The control tower needs a lid that comes off: a hoist lowers the heavy chuck in from above, at first assembly and at overhaul. Otherwise the lid keeps dust out and may have a hand or a toolbox on it.

Take the tower's centre line and the outer face of its front as datum. The lid lies between the side sheets, whose inner faces are 466 mm apart, and between the front sheet's inner face at 2 mm and the rear wall at 550 mm. The front corners have an inner radius of 10 mm. Two steel bars, 420 mm long, lie 2 mm below the tower's rim. Their middles are 12 and 540 mm back, and each has M5 threads at -180, 0 and 180 mm. The lid should finish flush with the rim. We make 120 towers a year.

The bars lie 2 mm below the rim, so a flat 2 mm sheet finishes flush and no fold is needed. DC01 steel, laser-cut, suits a painted lid and makes it about 4 kg, which one person lifts off.

The sheet is 464 x 546 mm and leaves 1 mm to the walls all round. That is enough for paint and for welded walls that are slightly out of square, yet too narrow for a dropped screw. The two front corners have a 9 mm radius, which keeps the same 1 mm inside the 10 mm bends; the rear corners are square.

The sheet alone does not keep dust out. The bars shut the gap from below at the front and rear, but along each side it is open to the tower, 1 mm wide and about 546 mm long. So a strip of soft closed-cell foam, 25 x 550 mm and 5 mm thick, is glued under each side edge once the lid is painted. It stands 2 mm past the sheet at the side, front and rear, and its outer front corner is trimmed to an 11 mm radius to follow the sheet's. The walls and the bars' ends each squeeze it by 1 mm, and it comes off with the lid.

Six 5.5 mm holes match the threads in the bars. With a bar along the front and one along the rear, the sheet is held at both ends of its longer span, and six screws free the whole opening.

CAD program (build123d, mm):

```python
"""Tower roof.

x = 0 is the outer face of the tower's right side, so the centre line is at x = -235.
y = 0 lies 50 mm behind the outer face of the tower's front; z = 0 is the sheet's underside.
"""

from build123d import *

SKIN = 2
LEFT = -470
BULKHEAD_Y = 500
TOWER_FRONT = -50
TOWER_R = 12
TOWER_X = LEFT / 2
ROOF_GAP = 1  # foam strips glued under the side edges shut it where there is no bar
ROOF_BAR = 20
ROOF_PITCH = 180
ROOF_BAR_Y = (TOWER_FRONT + SKIN + ROOF_BAR / 2, BULKHEAD_Y - ROOF_BAR / 2)
THREAD = {3: (0.5, 3.4, 6.5, 5.5, 2.5), 4: (0.7, 4.5, 8, 7, 3), 5: (0.8, 5.5, 9.5, 8.5, 4), 6: (1, 6.6, 11, 10, 5), 8: (1.25, 9, 14, 13, 6), 12: (1.75, 13.5, 20, 18, 10), 20: (2.5, 22, 32, 30, 17)}
CUT = Mode.SUBTRACT


def circles(points, d, mode=CUT):
    with Locations(*points):
        Circle(d / 2, mode=mode)


def outline(points):
    """A polygon, whichever way round it is given."""
    area = sum(a[0] * b[1] - a[1] * b[0] for a, b in zip(points, points[1:] + points[:1]))
    Polygon(*(points if area > 0 else points[::-1]), align=None)


ROOF_SCREWS = [(TOWER_X + k * ROOF_PITCH, y) for y in ROOF_BAR_Y for k in (-1, 0, 1)]

inset = SKIN + ROOF_GAP
with BuildPart() as roof:
    with BuildSketch() as plan:
        outline([(LEFT + inset, TOWER_FRONT + inset), (-inset, TOWER_FRONT + inset), (-inset, BULKHEAD_Y - ROOF_GAP), (LEFT + inset, BULKHEAD_Y - ROOF_GAP)])
        fillet(plan.vertices().group_by(Axis.Y)[0], TOWER_R - inset)
        circles(ROOF_SCREWS, THREAD[5][1])
    extrude(amount=SKIN)

result = roof.part
```
